- Keeps a thin, fast rod from whirling inside a tube in a robot's forearm.
- Rod: steel, 7.75 mm, held by bearings only at its ends, some 900 mm apart. It turns at up to 5,250 rpm; unsupported, it would whirl near 1,200 rpm.
- Tube: 10.275 mm bore, turning separately at up to 3,600 rpm, possibly the other way.
- An oil seal closes the tube near each end; their inner faces are 890.5 mm apart. No oil gets between them.
- The forearm warms by up to 50 K.
- Nobody can reach the place without taking out the wrist.
- 300 a year.

The rod runs at more than four times its whirling speed, so it needs support along its whole length, and that support must run dry. PTFE does both. Stock tube of 10 mm outside and 8 mm inside fits between rod and bore with about 0.13 mm of radial play each way, so a single saw cut makes the part.

It is 878.5 mm long, 12 mm shorter than the space between the seals. PTFE grows by roughly 0.13 mm per metre and kelvin, or 5.7 mm over 50 K. Its crystal form also changes near 19 °C, which adds 0.3 to 0.6%, or 3 to 5 mm, when a liner that was cut in the cold warms past that point. It can so grow by up to 11 mm. With only 6 mm of room it would end up 5 mm too long and press on both seals; with 12 mm it has 1 mm to spare. The seals also keep it in place, and it needs no fastening.

With rod and tube turning opposite ways, the surfaces can rub at up to 3.6 m/s. The load is light, but wear remains to be tested.

The model, in build123d:

```python
"""Shaft liner."""

import math
from types import SimpleNamespace as Sizes
from build123d import *

X, Y, Z = Vector(1, 0, 0), Vector(0, 1, 0), Vector(0, 0, 1)


def at(origin=(0, 0, 0), normal=Z, across=None):
    """The plane of a face, with its normal pointing out of the metal."""
    return Plane(origin, across or (X if abs(normal.X) < 1e-9 else Y if abs(normal.Y) < 1e-9 else Z), normal)


def polar(radius, angle):
    return radius * math.cos(math.radians(angle)), radius * math.sin(math.radians(angle))


FOREARM = 860
BEARINGS = {"677": (7, 11, 3), "687": (7, 14, 5), "6702": (15, 21, 4), "6802": (15, 24, 5), "6805": (25, 37, 7), "6806": (30, 42, 7), "6907": (35, 55, 10)}  # ISO 15
SEALS = {"Tube": (60, 80, 8), "A4 shaft": (25, 35, 7), "A5 shaft": (15, 21, 3), "A6 shaft": (7, 11, 2), "Cross shaft": (9, 13, 3), "Swing": (30, 37, 4)}  # shaft, bore, width
ARM_REAR = -85
MOTOR_PLATE_T = 12.7
WRIST_MODULE, WRIST_FACE = 1.5, 12
SPURS = {"A4": Sizes(teeth=(27, 43), angle=180, rear=-42, shaft=25, plugs=-Z), "A5": Sizes(teeth=(27, 43), angle=-60, rear=-61, shaft=15, plugs=Y),
         "A6": Sizes(teeth=(34, 36), angle=60, rear=-80, shaft=7, plugs=Y)}
SPUR_CENTRES = WRIST_MODULE * sum(SPURS["A4"].teeth) / 2
WHEEL_NOSE = 4
REAR_BEARINGS = {"A4": "6805", "A5": "6702", "A6": "677"}
for spur in SPURS.values():
    spur.motor = at((ARM_REAR - MOTOR_PLATE_T, *polar(SPUR_CENTRES, spur.angle)), X, spur.plugs)
SHAFTS = {"A4": Sizes(stock=25.4, wall=2.6, front=172, rear=FOREARM + 45, key=185, seat=202), "A5": Sizes(stock=15.875, wall=2.8, front=22.5, rear=FOREARM + 64, key=34, seat=117),
          "A6": Sizes(stock=7.938, wall=0, front=8.5, rear=FOREARM + 83, key=16.5, seat=29)}
LINER = (8, 10)
LINER_SPARE = 6  # at each end: from a cold cut, the PTFE can grow by 11 in all
FEATURES = []


def note(kind, plane=Plane.XY, **sizes):
    FEATURES.append(Sizes(kind=kind, plane=plane, **sizes))


def spun(points):
    """The solid that an outline of (diameter, z) sweeps about Z."""
    corners = [(d / 2, 0, z) for k, (d, z) in enumerate(points) if (d, z) != points[k - 1]]
    return Solid.revolve(Face(Wire.make_polygon(corners)), 360, Axis.Z)


def lathe(plane, points, mode=Mode.ADD):
    add(plane.location * spun(points), mode=mode)


def wheel_back(axis):
    return FOREARM - SPURS[axis].rear


def rear_seats(axis):
    """Where the seal and the bearing at a wrist shaft's rear end begin."""
    bearing_z = wheel_back(axis) - WRIST_FACE - WHEEL_NOSE - BEARINGS[REAR_BEARINGS[axis]][2]
    return bearing_z - SEALS[f"{axis} shaft"][2] - 0.5, bearing_z


def sleeve(bore, outside, z0, z1, mode=Mode.ADD, plane=Plane.XY):
    lathe(plane, [(bore, z0), (outside, z0), (outside, z1), (bore, z1)], mode)


middle = (SHAFTS["A5"].front + SHAFTS["A5"].rear) / 2
half = rear_seats("A6")[0] - LINER_SPARE - middle
with BuildPart() as liner:
    note("saw", axis="Z", centre=[0, 0, middle], section={"type": "tube", "d": LINER[1], "wall": (LINER[1] - LINER[0]) / 2}, length=2 * half)
    sleeve(*LINER, middle - half, middle + half)

result = liner.part
```
